- The turning sleeve in a ham stand's head: the hoof goes through it and the shank is clamped inside.
- Datum: middle of the outer ring, on its axis; z toward the hoof. The ham enters from the other end.
- Outer ring: bore 84 mm, z -14 to 14, with a recess 87.4 mm across and 3 mm deep at the ham's end. End play 0.2 to 0.5 mm.
- Collar: bore 78 mm, 24 mm wide, on the hoof side of the ring; it must slide off for washing.
- At z 29: an M8 screw from the top, and two M6 studs 30 degrees either side of the bottom. The studs' 9 mm shoulders pull outward from inside the bore.
- Spike points end 26.7 mm from the axis. Hooves are up to 50 mm across.
- An M6 brake screw's flat tip presses at z 0 with about 2 kN.
- Touches meat; 1,500 a year.

Meat contact and washing settle the material, 304 stainless, turned from tube. The 75 mm bore leaves room for hoof and spikes. It also leaves a wall of only 1.4 mm inside the collar, which is acceptable because the stud shoulders clamp that wall against the collar.

The journal is 83.8 mm in the ring's 84. A rim, 87 mm across and 3 mm wide, sinks into the recess and stops the ring at one end. At the other, the journal ends in a shoulder at z 14.3 for the collar, which sets 0.3 mm of end play whatever the tightening. Rim, journal and the 77.8 mm collar seat are cut in one chucking.

Where the brake presses there is a track 8 mm wide and 0.3 mm deep, so that its marks stay below the bearing surface. The mouth narrows from 77 to 75 mm over 9.5 mm to lead the hoof in. The cross holes are 9 mm for the screw and 6.3 mm for the studs.

CAD program (FreeCAD, mm):

```python
"""Bush."""

import math

import FreeCAD as App
import Part
from FreeCAD import Vector

EDGE = 0.5  # chamfer of turned edges
RING_W = 28
MOUTH_D = 77
BORE_D = 75
RIM_D = 87
COLLAR_W = 24
RING_BORE = 84
COLLAR_BORE = 78
RIM_W = 3
END_PLAY = 0.3
CONE_L = 10
JOURNAL_D, SEAT_D, TRACK_D, TRACK_W = RING_BORE - 0.2, COLLAR_BORE - 0.2, 83.2, 8  # with room for the chrome in both bores
SPIKE_ANGLE = 30
STUD_D = 6
HOLE_PLAY = 0.3
CLAMP_Z = 29  # far enough from the yoke that carries the outer ring for the ham to be lifted 10 degrees as it is turned over
COLLAR_Z = RING_W / 2 + END_PLAY
BUSH_END = COLLAR_Z + COLLAR_W
SPIKE_ANGLES = (180 - SPIKE_ANGLE, 180 + SPIKE_ANGLE)
BUSH_HOLES = [(0, 9), *[(angle, STUD_D + HOLE_PLAY) for angle in SPIKE_ANGLES]]


def radial(angle):
    """The direction outward on a round piece, at an angle from +y toward -x."""
    a = math.radians(angle)
    return Vector(-math.sin(a), math.cos(a), 0)


front = -RING_W / 2
points = [Vector(r, 0, z) for r, z in [
    (MOUTH_D / 2 + EDGE, front), (RIM_D / 2 - EDGE, front), (RIM_D / 2, front + EDGE), (RIM_D / 2, front + RIM_W),
    (JOURNAL_D / 2, front + RIM_W),
    # the brake screw's track
    (JOURNAL_D / 2, -TRACK_W / 2), (TRACK_D / 2, -TRACK_W / 2), (TRACK_D / 2, TRACK_W / 2), (JOURNAL_D / 2, TRACK_W / 2),
    (JOURNAL_D / 2, COLLAR_Z), (SEAT_D / 2, COLLAR_Z), (SEAT_D / 2, BUSH_END - EDGE),
    (SEAT_D / 2 - EDGE, BUSH_END), (BORE_D / 2 + EDGE, BUSH_END), (BORE_D / 2, BUSH_END - EDGE), (BORE_D / 2, front + CONE_L),
    (MOUTH_D / 2, front + EDGE),
]]
profile = Part.Face(Part.makePolygon(points + points[:1]))
bush = profile.revolve(Vector(0, 0, 0), Vector(0, 0, 1), 360)
for angle, d in BUSH_HOLES:
    bush = bush.cut(Part.makeCylinder(d / 2, RIM_D, Vector(0, 0, CLAMP_Z), radial(angle)))

result = bush
Part.show(result)
```
